This casing closes the wet end of a drone's spray pump and plugs it into the filter. 60,000 a year, pesticide at 1.5 bar.

Positions along the pump's axis from the filter's centre, in mm:
- The filter's socket is 20.2 in bore, from a shoulder at 27 to its mouth at 36. Inside that shoulder the bore is 17.4. An O-ring 17 x 2 seals here.
- The pump's back plate is 52 square and lies at 58, with M3 bolts at ±21 both ways. An O-ring 41 x 2 seals the joint.
- The impeller turns within 37 diameter, from 43.5 to 55. Its eye is open, 12 across, as far as 51.
- A fixed 4 spindle stands on the floor of a blind hole in the back plate and ends at 47. Its thrust washer, 8 across, rests at 50.
- The outlet takes a 10 x 7 hose with an ear clamp. It leaves sideways at 49 and ends 40 from the axis.

Chamber, inlet, spindle support and hose tail are one moulding in PP-GF30, which resists pesticide.

The chamber is 39.4 mm across at its floor, at 43, and slightly wider at the mouth for draft. The wall is about 2.6 mm. A step in the face holds the large O-ring.

The spigot has no groove, which would need a slide. A 17 mm nose and a 20 mm shoulder at 29.8 form one side of the gland, and the filter's shoulder the other. The 2 mm ring sits in 1.6 mm, a squeeze of a fifth.

A bar 2.4 mm wide crosses the inlet. Its 7 mm boss holds the spindle in a socket 3.3 mm deep and takes the thrust, while liquid passes on both sides. The socket's floor, at 46.7, lies 0.3 mm clear of the spindle's end at 47. At 3 mm deep it would touch, with no play, and a spindle that is slightly long would hold the joint at 58 open and ease its O-ring.

The hose tail is 7.5 mm with an 8.5 mm barb. The mould's parting steps down to its axis, and one slide cores its bore.

The model, in build123d:

```python
"""Pump casing."""

import math
from build123d import *

ADD = Mode.ADD
CUT = Mode.SUBTRACT
ASIDE = Mode.PRIVATE
HERE = Location()
DRAFT = math.tan(math.radians(1.2))
CLEAR = {3: 3.4, 4: 4.5, 5: 5.5, 6: 6.6, 8: 9}
PUMP_FLANGE, PUMP_SCREW, PUMP_FACE = 52, 21, 58
PUMP_OUTLET = 49
NIPPLE_D = 7.5
BARB_D = 8.5
NIPPLE_BORE = 5.2


def each(at):
    return [at] if isinstance(at, Location) else list(at)


def oblong(x0, x1, y0, y1):
    return [(x0, y0), (x1, y0), (x1, y1), (x0, y1)]


def centred(length, width):
    return oblong(-length / 2, length / 2, -width / 2, width / 2)


def corners(points, r=0, inset=0):
    """Start, middle and end of each rounded corner of a polygon. A point's third number is its own radius."""
    flat = [Vector(p[0], p[1]) for p in points]
    sense = math.copysign(1, sum(a.cross(b).Z for a, b in zip(flat, flat[1:] + flat[:1])))
    for k, point in enumerate(flat):
        a, b = (point - flat[k - 1]).normalized(), (flat[(k + 1) % len(flat)] - point).normalized()
        turn = math.atan2(a.cross(b).Z, a.dot(b)) * sense
        inward = Vector(-a.Y - b.Y, a.X + b.X).normalized() * sense
        point += inward * (inset / math.cos(turn / 2))
        radius = points[k][2] if len(points[k]) > 2 else r
        radius = max(radius - inset * math.copysign(1, turn), 0.3) if radius else 0
        run = radius * math.tan(abs(turn) / 2)
        yield point - a * run, point + inward * math.copysign(radius / math.cos(turn / 2) - radius, turn), point + b * run


def sketch(points, r=0, inset=0):
    """A polygon with rounded corners, drawn in by inset."""
    bends, edges = list(corners(points, r, inset)), []
    for (start, middle, end), following in zip(bends, bends[1:] + bends[:1]):
        if (end - start).length > 1e-6:
            edges.append(Edge.make_three_point_arc(start, middle, end))
        edges.append(Edge.make_line(end, following[0]))
    return Face(Wire(edges))


def extruded(points, z0, z1, r=0, at=HERE, mode=ADD):
    face = Pos(0, 0, z0) * sketch(points, r)
    face = face if face.normal_at().Z > 0 else -face
    return extrude([place * face for place in each(at)], z1 - z0, mode=mode)


def patterned(solid, at, mode):
    solids = [place * solid for place in each(at)]
    if mode == ASIDE:
        return solids[0] if isinstance(at, Location) else solids
    return add(solids, mode=mode)


def revolved(profile, at=HERE, mode=ADD):
    """A profile of (radius, z) turned about z."""
    return patterned(revolve(Plane.XZ * sketch(profile), Axis.Z, mode=ASIDE).solid(), at, mode)


def drafted(points, levels, r=0, at=HERE, mode=ADD):
    """An outline lofted through levels of (z, inset)."""
    return patterned(loft([Pos(0, 0, z) * sketch(points, r, inset) for z, inset in levels], ruled=True, mode=ASIDE).solid(), at, mode)


def taper(z0, z1, inset=0, draft=DRAFT):
    return [(z0, inset), (z1, inset + abs(z1 - z0) * draft)]


def boss(d, z0, z1, at=HERE, mode=ADD, draft=DRAFT):
    """A round of diameter d at z0, which narrows toward z1 by its draft."""
    return revolved([(0, z0), (d / 2, z0), (d / 2 - abs(z1 - z0) * draft, z1), (0, z1)], at, mode)


def rod(d, z0, z1, at=HERE, mode=ADD):
    return boss(d, z0, z1, at, mode, 0)


ALONG_X = Rot(0, 90, 0)
ON_YZ = Plane.YZ.location
SPIGOT_D = 20
SPIGOT_RING, GLAND = (17, 2), (27, 29.8)  # O-ring, and the shoulders of filter and pump that keep it
PUMP_SCREWS = [Pos(a * PUMP_SCREW, b * PUMP_SCREW) for a in (-1, 1) for b in (-1, 1)]
OUTLET = Pos(0, 0, PUMP_OUTLET) * ALONG_X
OUTLET_END = 40
THRUST_Z = 50
SPINDLE_SOCKET = 3
SPINDLE_PLAY = 0.3  # below the spindle's end, so that a long one doesn't hold the joint open


def nipple(root, tip, at):
    """A barbed hose tail along z. Its ear clamp sits behind the barb."""
    r = NIPPLE_D / 2
    revolved([(0, root), (r, root), (r, tip - 4.5), (BARB_D / 2, tip - 4.3), (r - 0.2, tip), (0, tip)], at)


def outlet_core(beyond=1):
    return boss(NIPPLE_BORE - 0.15, 15, OUTLET_END + beyond, OUTLET, ASIDE, -DRAFT / 2)


def casing_room():
    return revolved([(0, 24), (6.9, 24), (6.7, 43), (19.7, 43, 1), (20, PUMP_FACE - 1.6), (22.5, PUMP_FACE - 1.6), (22.6, PUMP_FACE), (0, PUMP_FACE)], Rot(0, 0, 180), ASIDE)


r, nose = SPIGOT_D / 2, SPIGOT_RING[0] / 2
with BuildPart() as part:
    revolved([(0, 24), (nose - 0.2, 24), (nose, GLAND[0]), (nose, GLAND[1]), (r, GLAND[1]), (r + 0.15, 40.5), (22.3, 40.5, 3), (22.7, PUMP_FACE), (0, PUMP_FACE)], Rot(0, 0, 180))
    drafted(centred(PUMP_FLANGE, PUMP_FLANGE), taper(PUMP_FACE, PUMP_FACE - 4), 5)
    nipple(15, OUTLET_END, OUTLET)
    extruded([(-4, PUMP_FACE), (4, PUMP_FACE), (3.8, PUMP_OUTLET), (-3.8, PUMP_OUTLET)], 20, PUMP_FLANGE / 2 + 0.5, at=ON_YZ)
    add([casing_room(), outlet_core()], mode=CUT)
    drafted(centred(2.4, 16), taper(43, 38))  # a bar across the inlet, whose socket holds the spindle and takes the thrust
    boss(7, 43, THRUST_Z)
    rod(4.05, THRUST_Z - SPINDLE_SOCKET - SPINDLE_PLAY, THRUST_Z, mode=CUT)
    rod(CLEAR[3], PUMP_FACE - 4, PUMP_FACE, PUMP_SCREWS, CUT)

result = part.part
```
